Five plates or tip racks to ANSI/SLAS 1 (127.76 × 85.48 mm, up to 0.5 larger) ride side by side on this part, 134 mm apart, 0.4 kg each. Datum: the middle of the mounting face of the rail below it, y to the rear. The rail is 24 mm wide and 666 long, with M4 screws every 40 mm. A rack, 570 × 12 × 8 mm, hangs from a face 1 mm lower, its back at y 50, with M3 screws every 90 mm at y 45.2. A sensor flag on that face takes M3 screws at x 293, y -29.5 and -22.5. Bars 72 × 5.65 mm, with M2.5 screws at y ±15, separate the places. It slides 270 mm each way over blocks at x ±38, with a wall at y -55.5, a column at y 75 and fixed rims 11 mm below the datum. Fixed rubber buffers, 8 mm across and facing outward at x ±66, y 28, 6 mm below the datum, must catch it 1 mm past either end of its travel. Pressing on tips puts 890 N on the place above the blocks. Spills must not reach rail or rack. Quantity: 300 yearly.

A single milled plate of stress-relieved 6061-T6 holds all five places in one set-up, so their pitch doesn't depend on assembly. It measures 680 × 108 × 20 mm, and 23.5 mm high over the lips.

Rail, rack and flag lie in a channel 9 mm deep, closed by 4 mm side walls and 3 mm ends. The rail's seat is 1 mm deeper, with a rear shoulder to keep it straight. All threads are blind, so no spill gets through the floor.

Lips 3.5 mm high at front and rear, with the bars between places, form nests of 128.35 × 86.05 mm. These still take the largest footprint, with less than 0.1 mm to spare. The bars sit in seats 0.5 mm deep that set their position.

Under 890 N the floor beside the rail sees about 6.5 MPa: 445 N × 31 mm on a section 128 mm long and 10 mm thick. Fully out and loaded, the far end sags by an estimated 1 mm, but the place in use is always above the blocks.

The part in build123d (millimetres):

```python
"""Deck, right way up. Its z = 0 is the underside, 10 mm below the rail's mounting face; the screws' places count z from the bench, 92 mm further down."""

from typing import NamedTuple
from build123d import *

UP, DOWN, LEFT, RIGHT, FRONT, BACK = (0, 0, 1), (0, 0, -1), (-1, 0, 0), (1, 0, 0), (0, -1, 0), (0, 1, 0)
SIDES = (-1, 1)
STANDING = (Align.CENTER, Align.CENTER, Align.MIN)


def facing(out, points, along=None):
    """Places at the points, with Z along out and X along along."""
    return [Plane(p, x_dir=along, z_dir=out).location for p in points]


TIP_BOX_H = 59
TIP_COLLAR_H = 7.5
FACE_Y, FACE_T = 75, 2
COLUMN_T = 12
COLUMN_FRONT = FACE_Y + FACE_T
COLUMN_BACK = COLUMN_FRONT + COLUMN_T
SEAT_WINDOW, SEAT_OVERRUN = 6, 1.5
RAIL_PITCH, RAIL_SEAT, RAIL_SINK = 40, 1, 4.5
LIFT_BLOCK_H = 16
LIFT_RAIL_Y = COLUMN_BACK - RAIL_SEAT
BRIDGE_Y = LIFT_RAIL_Y + LIFT_BLOCK_H
SHROUD_Z = 260
STRIPPER_T = 4
HEAD_D = 86
BLOCK_Z = SHROUD_Z + 2 * STRIPPER_T
BLOCK_H = 64
BLOCK_TOP = BLOCK_Z + BLOCK_H
NOZZLE_L = 25.5
SEAL_PLATE_T = 3
BLOW_OUT = 1
DRAWN = 16
EJECT, EJECT_EARLY = 29, 8
PACK_DROP = EJECT - EJECT_EARLY + BLOW_OUT + DRAWN
PACK_Z = BLOCK_TOP + SEAL_PLATE_T + 4 + PACK_DROP
KEEPER_T = 5
DRIVE_T = 11
DRIVE_Z = PACK_Z + KEEPER_T
DECK_L, DECK_W, DECK_T, DECK_Z, DECK_R = 680, 108, 20, 92, 4
DECK_TOP = DECK_Z + DECK_T
PLACE_PITCH, DECK_TRAVEL = 134, 270
PLACES = [(k - 2) * PLACE_PITCH for k in range(5)]
NEST_L, NEST_W, NEST_LEAD = 128.35, 86.05, 1  # takes the ANSI/SLAS 1-2004 footprint at its upper limit of +0.5
LIP_L, LIP_H, DIVIDER_L, DIVIDER_W, DIVIDER_H = 106, 3.5, 72, PLACE_PITCH - NEST_L, 6
DIVIDERS = [x - PLACE_PITCH / 2 for x in PLACES] + [PLACES[-1] + PLACE_PITCH / 2]
DIVIDER_HOLES = [(0, s * 15) for s in SIDES]
NOTCH_H = 2.8
DIVIDER_SINK, DIVIDER_PLAY = 0.5, 0.04
CHANNEL_L, CHANNEL_W, CHANNEL_H = 674, 100, 9
CHANNEL_TOP = DECK_Z + CHANNEL_H
DECK_RAIL_L = 666
DECK_RAIL_W = 24
DECK_RAIL_H = 8.5
DECK_RAIL_HOLES = [k * RAIL_PITCH for k in range(-8, 9)]
DECK_BLOCK_X = 38
MODULE = 1
RACK_W = 12
RACK_HOLES = [k * 90 for k in range(-3, 4)]
RACK_HOLE_Y = 6.2
PITCH_LINE_Y = CHANNEL_W / 2 - RACK_W + MODULE
FLAG_T = 1
FLAG_REACH = 24
FLAG_HOLES = [(0, 8), (0, 15)]
TIP_Z = BLOCK_Z - NOZZLE_L
RACKED_Z = DECK_TOP + TIP_BOX_H + TIP_COLLAR_H
DECK_AT = Pos(0, 0, DECK_Z)
DIVIDERS_AT = [Pos(x, 0, DECK_TOP - DIVIDER_SINK) for x in DIVIDERS]
DECK_RAIL_AT, *DECK_BLOCKS_AT = facing(DOWN, [(x, 0, CHANNEL_TOP + RAIL_SEAT) for x in (0, -DECK_BLOCK_X, DECK_BLOCK_X)], RIGHT)
LIFT_HOME_X = 20
LIFT_HOME_Z = 410
PISTON_HOME_X = -30
DECK_HOME_Y = -37.5
SEAT_SENSOR_X, SEAT_SENSOR_Z = -10, 330
SEAT_FLAG_Z = SEAT_SENSOR_Z + TIP_Z - RACKED_Z + SEAT_OVERRUN - SEAT_WINDOW / 2
FLAGS_AT = [
    *facing(FRONT, [(LIFT_HOME_X, BRIDGE_Y, LIFT_HOME_Z + 1 - FLAG_REACH)], UP),
    *facing(BACK, [(PISTON_HOME_X, HEAD_D / 2, DRIVE_Z + DRIVE_T / 2)], UP),
    *facing(DOWN, [(DECK_TRAVEL - 1 + FLAG_REACH, DECK_HOME_Y, CHANNEL_TOP)], LEFT)]
SEAT_FLAG_AT = facing(FRONT, [(SEAT_SENSOR_X, BRIDGE_Y, SEAT_FLAG_Z)], UP)[0]
PITCH = {2.5: 0.45, 3: 0.5, 4: 0.7, 5: 0.8, 6: 1}
CAP, BUTTON, FLUSH = "ISO4762", "ISO7380", "ISO7046"
HEADS = {CAP: "Cap", BUTTON: "Button", FLUSH: "Countersunk"}


class Screws(NamedTuple):
    """A set of like screws. Each place is the mouth of a tapped hole; the head bears grip further out."""
    standard: str
    d: int
    length: int
    grip: float
    places: list

    @property
    def size(self):
        return f"{self.standard} M{self.d}x{self.length}"

    @property
    def name(self):
        return f"{HEADS[self.standard]} screw M{self.d}x{self.length}"


def on(places, points, z=0):
    """The points (x, y) at height z in each of the places."""
    return [place * Pos(x, y, z) for place in places for x, y in points]


DIVIDER_SCREWS = Screws(CAP, 2.5, 8, DIVIDER_SINK + DIVIDER_H - NOTCH_H, on(DIVIDERS_AT, DIVIDER_HOLES))
DECK_RAIL_SCREWS = Screws(CAP, 4, 10, DECK_RAIL_H - RAIL_SINK, on([DECK_RAIL_AT], [(x, 0) for x in DECK_RAIL_HOLES]))
RACK_SCREWS = Screws(CAP, 3, 10, 4.7, facing(DOWN, [(x, PITCH_LINE_Y + RACK_HOLE_Y, CHANNEL_TOP) for x in RACK_HOLES]))
FLAG_SCREWS = [Screws(BUTTON, 3, 6, FLAG_T, on([place], FLAG_HOLES)) for place in (*FLAGS_AT, SEAT_FLAG_AT)]


def within(at, places):
    """The places as the piece that stands at at sees them."""
    return [at.inverse() * place for place in places]


def rectangle(x0, x1, y0, y1, radius=0, mode=Mode.ADD):
    with Locations(((x0 + x1) / 2, (y0 + y1) / 2)):
        if radius:
            RectangleRounded(x1 - x0, y1 - y0, radius, mode=mode)
        else:
            Rectangle(x1 - x0, y1 - y0, mode=mode)


def boss(d, z0, z1, points=((0, 0),), mode=Mode.ADD):
    with Locations(*[(x, y, z0) for x, y in points]):
        Cylinder(d / 2, z1 - z0, align=STANDING, mode=mode)


def bore(d, z0, z1, points=((0, 0),)):
    boss(d, z0, z1, points, Mode.SUBTRACT)


def tapped_holes(at, *sets, through=0):
    """Threads through a wall of that thickness, or blind: tapped 1.6 pitches past the tip and drilled as much again."""
    for s in sets:
        run_out = round(1.6 * PITCH[s.d], 1)
        depth = through or s.length - s.grip + run_out
        with Locations(*within(at, s.places)):
            bore(s.d, -depth, 0)
            if not through:
                bore(s.d - PITCH[s.d], -depth - run_out, -depth)


lip_w = (DECK_W - NEST_W) / 2
with BuildPart() as p:
    with BuildSketch():
        RectangleRounded(DECK_L, DECK_W, DECK_R)
    extrude(amount=DECK_T)
    with BuildSketch(Plane.XY.offset(DECK_T)):
        with GridLocations(PLACE_PITCH, NEST_W + lip_w, len(PLACES), 2):
            Rectangle(LIP_L, lip_w)
    extrude(amount=LIP_H)
    lip_edges = p.edges().group_by(Axis.Z)[-1].filter_by(Axis.X)
    chamfer([e for e in lip_edges if abs(e.center().Y) < DECK_W / 2 - 1], NEST_LEAD)
    with BuildSketch(Plane.XY.offset(DECK_T)):  # seats that place the dividers
        with Locations(*[(x, 0) for x in DIVIDERS]):
            SlotOverall(DIVIDER_L + DIVIDER_PLAY, DIVIDER_W + DIVIDER_PLAY, rotation=90)
    extrude(amount=-DIVIDER_SINK, mode=Mode.SUBTRACT)
    with BuildSketch():  # the channel that hides rail, rack and flag
        RectangleRounded(CHANNEL_L, CHANNEL_W, 8.5)
    extrude(amount=CHANNEL_H, mode=Mode.SUBTRACT)
    with BuildSketch(Plane.XY.offset(CHANNEL_H)):  # the rail lies against the rear shoulder of its seat
        rectangle(-DECK_RAIL_L / 2 - 3.5, DECK_RAIL_L / 2 + 3.5, -DECK_RAIL_W / 2 - 1, DECK_RAIL_W / 2, 3.5)
    extrude(amount=RAIL_SEAT, mode=Mode.SUBTRACT)
    tapped_holes(DECK_AT, DECK_RAIL_SCREWS, RACK_SCREWS, FLAG_SCREWS[2], DIVIDER_SCREWS)

result = p.part
```
